Four battery packs stand upright round the middle of a flying dolly's top drum. They need something to hang on.

Datum: the tray they stand over, z = 0. Each pack slides down onto a bought plate, 86 × 140 × 14 mm, whose centre is at z = 92. The plate has four M3 screws at 60 × 116 mm that reach 3 mm past its back, and two leads that leave its back at z = 140. Packs are 100 mm wide, 164 mm high and 76 mm thick; with its plate each weighs 1.8 kg. A lid with a circuit board closes the top, and four M5 rods at ±41 mm both ways pull lid and tray together. All leads run up inside to the lid.

Acceleration is up to 5 m/s² besides gravity. The drum is covered. Twelve a year.

Four plates back to back with a cable space between them describe a square tube. On an 80 mm tube the 86 mm plates would run into each other at the corners. A 100 mm tube lets each plate lie flat on its own face, and keeps the corners of neighbouring packs 14 mm apart each way.

The wall is 3 mm. That takes six turns of an M3 thread, as much as the screws reach, so no nuts are needed inside where nobody could hold them. The 94 mm inside clears the rods at ±41 mm.

At 180 mm high, it covers the packs, whose tops are at z = 174, and puts the lid above them. Each face has four M3 threads and a 12 mm hole at z = 140 for its leads. It is sawn from 6063 tube, drilled and tapped in a jig, and anodised. The rods clamp it, so its ends need no facing, only deburring, inside too, because the leads pass the top edge.

On the sharp edge of a bare 12 mm hole, the live leads could chafe through in flight and short a pack. So both edges of each hole are broken by 0.5 mm before anodising, the inner one with a hooked deburring blade through the hole. Each pair of leads also passes through the wall in 20 mm of glue-lined heat-shrink tube, shrunk onto it right behind the plate, because a loose tube could creep out of the hole. With 1 mm of wall round two 3 mm leads, it takes 8 of the 12 mm.

CAD program (FreeCAD, mm):

```python
"""Battery core."""

import FreeCAD as App
import Part
from FreeCAD import Vector

CORE = 100
CORE_WALL = 3
CORE_HEIGHT = 180
V_PLATE_Z = 92
V_SCREWS = (60, 116)
CORE_WAY_Z = 140
CORE_WAY_EDGE = 0.5  # broken off both edges of each lead hole; the leads are sleeved there too
CORE_WAY_D = 12
X, Y = Vector(1, 0, 0), Vector(0, 1, 0)
BOTH = (-1, 1)


def corners(width, height):
    return [(x * width / 2, y * height / 2) for x in BOTH for y in BOTH]


def drill(shape, places, d):
    """Holes right through the core, along x and along y, at each (across, z)."""
    start = -CORE / 2 - 1
    for across, z in places:
        for point, axis in ((Vector(start, across, z), X), (Vector(across, start, z), Y)):
            shape = shape.cut(Part.makeCylinder(d / 2, CORE + 2, point, axis))
    return shape


def tube(size, wall, height):
    outer = Part.makeBox(size, size, height, Vector(-size / 2, -size / 2, 0))
    outer = outer.makeFillet(1, [e for e in outer.Edges if abs(e.Length - height) < 1e-6])
    inside = size - 2 * wall
    return outer.cut(Part.makeBox(inside, inside, height + 2, Vector(-inside / 2, -inside / 2, -1)))


core = tube(CORE, CORE_WALL, CORE_HEIGHT)
core = drill(core, [(x, V_PLATE_Z + y) for x, y in corners(*V_SCREWS)], 3)
core = drill(core, [(0, CORE_WAY_Z)], CORE_WAY_D)
way_edges = [
    e for e in core.Edges
    if isinstance(e.Curve, Part.Circle) and abs(e.Curve.Radius - CORE_WAY_D / 2) < 1e-6
]
core = core.makeChamfer(CORE_WAY_EDGE, way_edges)

result = core
Part.show(result)
```
